Please close the rear half of the robot's underside. Coordinates: x from the middle, y rearward from the middle, z from the floor.

The chassis plate's underside is at z 265; it reaches x ±163 and y 185 and has M4 threads at (±131, 30) and (0, 169). A battery hangs below it in a tray of its own, down to z 174 and back to y 150; the battery is 150 wide, its edges rounded at 5. Your part carries no load, but it comes off for every battery change, so no lead may be fixed to it.

Two charging contacts, 30 × 40, stand at x ±30, z 205. Their holder's face is at y 200.5, and a dock must reach them from behind. The wheels' covers sweep radius 97 about (±205, 205). The tyres, 240 × 74 with their axles at z 120, stand out of the covers, steer with them and can spring up by 10. Leave 25 for fingers. The front half meets yours at y = 0. Keep 150 ground clearance, and hide the plate's edge. The covers above end at z 314 along the sides and, at y 310, at z 290 behind. 50 a year.

At 50 a year a tub of this size does not pay for a mould, so it is sintered in PA12 with a 3 mm wall and painted.

Its floor is at z 168, which leaves 3 between its inner face and the battery's tray. The plan is scalloped at 122 round each wheel unit: 97 plus the finger gap. A steered tyre reaches further than its cover, and would leave only about 14 to the edge of a floor scalloped no wider, or 10 with the wheel sprung fully up. That is 15 too little, and a finger could be crushed there. So the lower edge of each scallop is bevelled, from radius 143 at the floor to the wall at z 212. This leaves 25 to the tyre, and the 3 mm wall still clears the battery by 1.7. The front half needs the same bevels, and its designer is asked for them. Above z 253 only outer aprons go on, past the plate's edge, up to z 330 at the rear and 312 along the sides.

Three deep screw wells rise to the plate. Their 3 mm floors bear on it, so three screws from below free the part.

The rear wall passes about 1.5 behind the contact holder. Two windows, 32 × 42 with rounded corners, leave 1 round each contact. The contacts stay on the chassis, so no lead comes off with the cover. The edge stops 0.5 short of the front half's plane.

CAD program (build123d, mm):

```python
"""Belly rear. The front half's shape, with a window before each charging contact; no lead goes to it.
It is drawn in the front half's place, at negative y; half a turn about z brings it to the rear."""

import math
from functools import cache
from build123d import *

Z = Vector(0, 0, 1)
CUT = Mode.SUBTRACT
WALL = 3
SEAM = 0.5
DRAFT = 0.02  # the lean of the walls, a little over one degree
CLEAR = {3: 3.4, 4: 4.5, 5: 5.5, 6: 6.6, 8: 9}
BOSS_D = 7.5
WELL_D = 9.5


def both(*points):
    """The points and their mirror images across x = 0."""
    return [(s * x, y) for x, y in points for s in (1, -1)]


def four(x, y):
    return [(x, y), (-x, y), (-x, -y), (x, -y)]


TRACK = 410  # and the wheelbase
POD_SWEEP, FINGER = 97, 25  # the radius that a pod's corners sweep, and the gap of ISO 13854 that the frame keeps from it
PLATE_Z = 265
PLATE_Y = 185
PLATE_SCALLOP = POD_SWEEP + FINGER
BELLY_SCREWS = [(131, 30), (0, 169)]
BELLY_POINTS = four(*BELLY_SCREWS[0]) + [BELLY_SCREWS[1], (0, -BELLY_SCREWS[1][1])]
BELLY_Z, BELLY_X, BELLY_Y, BELLY_SCALLOP, BELLY_RIM, APRON_Z = 168, 168, 206, PLATE_SCALLOP, PLATE_Z - 12, (330, 312)
BEVEL_R, BEVEL_LEAN = 143, 0.46  # under each scallop: its radius at the floor, and its lean; it keeps the finger gap from a steered tyre that is sprung fully up
CONTACT = (30, 40, 2)
CONTACT_X = 30
CONTACT_Z = 205
HOLDER_Y = 197


def rod(d, start, along, length):
    return Solid.make_cylinder(d / 2, length, Plane(start, z_dir=along))


def cone(d, start, along, length):
    """A rod that grows by the draft."""
    return Solid.make_cone(d / 2, d / 2 + DRAFT * length, length, Plane(start, z_dir=along))


def pegs(d, starts, along, length, mode=Mode.ADD):
    add([rod(d, start, along, length) for start in starts], mode=mode)


def flared(xs, ys, start, end):
    """A slab that grows by the draft from one height to another."""
    outline = lambda z, g: Wire.make_polygon([(xs[0] - g, ys[0] - g, z), (xs[1] + g, ys[0] - g, z), (xs[1] + g, ys[1] + g, z), (xs[0] - g, ys[1] + g, z)])
    return Solid.make_loft([outline(start, 0), outline(end, DRAFT * abs(end - start))], ruled=True)


def bosses(starts, along, outer, d=BOSS_D, length=200):
    """Posts that run from their starts to the middle of a cover's wall."""
    add([cone(d, start, along, length) & outer for start in starts])


def wells(seats, along, outer, hole=CLEAR[4], length=200):
    """Screw wells that open toward along; each floor stands on its seat."""
    bosses(seats, along, outer, WELL_D + 4, length)
    add([cone(WELL_D, Vector(seat) + along * WALL, along, length) for seat in seats], mode=CUT)
    pegs(hole, seats, along, WALL, CUT)


FRONT = Plane.XZ  # sketches of (x, z); its normal is -y


@cache
def belly_body(wall=0):
    """The tub under the chassis, scalloped for the tyres; its plan is given at the rim."""
    inset = wall + DRAFT * (BELLY_RIM - BELLY_Z - wall)
    with BuildPart() as tub:
        with BuildSketch(Plane.XY.offset(BELLY_Z + wall)) as plan:
            Rectangle(2 * (BELLY_X - inset), 2 * (BELLY_Y - inset))
            with Locations(four(TRACK / 2, TRACK / 2)):
                Circle(BELLY_SCALLOP + inset, mode=CUT)
            fillet(plan.vertices(), 12 - inset)
        extrude(amount=APRON_Z[0] - BELLY_Z, taper=-math.degrees(math.atan(DRAFT)))
        fillet(tub.edges().group_by(Axis.Z)[0], 4.5 - wall)
        foot = BEVEL_R + wall * math.hypot(1, BEVEL_LEAN)  # the bevels; each cone's seam looks away from the tub
        add([Solid.make_cone(foot + BEVEL_LEAN, foot - 80 * BEVEL_LEAN, 81, Plane((x, y, BELLY_Z - 1), (x, y, 0), Z)) for x, y in four(TRACK / 2, TRACK / 2)], mode=CUT)
    return tub.part


def belly_openings():
    """What is left above the rim are the outer aprons, which hide the plate's edge."""
    return [flared((5 - BELLY_X, BELLY_X - 5), (-PLATE_Y - 4, 40), BELLY_RIM, 400), flared((-220, 220), (-100, 40), APRON_Z[1], 400)]


BELLY_SEATS = [(x, y, PLATE_Z) for x, y in BELLY_POINTS if y < 0]


@cache
def make_belly_front():
    with BuildPart() as belly:
        add(belly_body())
        add([belly_body(WALL), *belly_openings()], mode=CUT)
        split(bisect_by=Plane.XZ.offset(SEAM), keep=Keep.TOP)
        wells(BELLY_SEATS, -Z, belly_body(WALL / 2))
    return belly.part


with BuildPart() as belly:
    add(make_belly_front())
    with BuildSketch(FRONT.offset(HOLDER_Y)), Locations(both((CONTACT_X, CONTACT_Z))):
        RectangleRounded(CONTACT[0] + 2, CONTACT[1] + 2, 4)
    extrude(amount=BELLY_Y - HOLDER_Y, mode=CUT)

result = belly.part
```
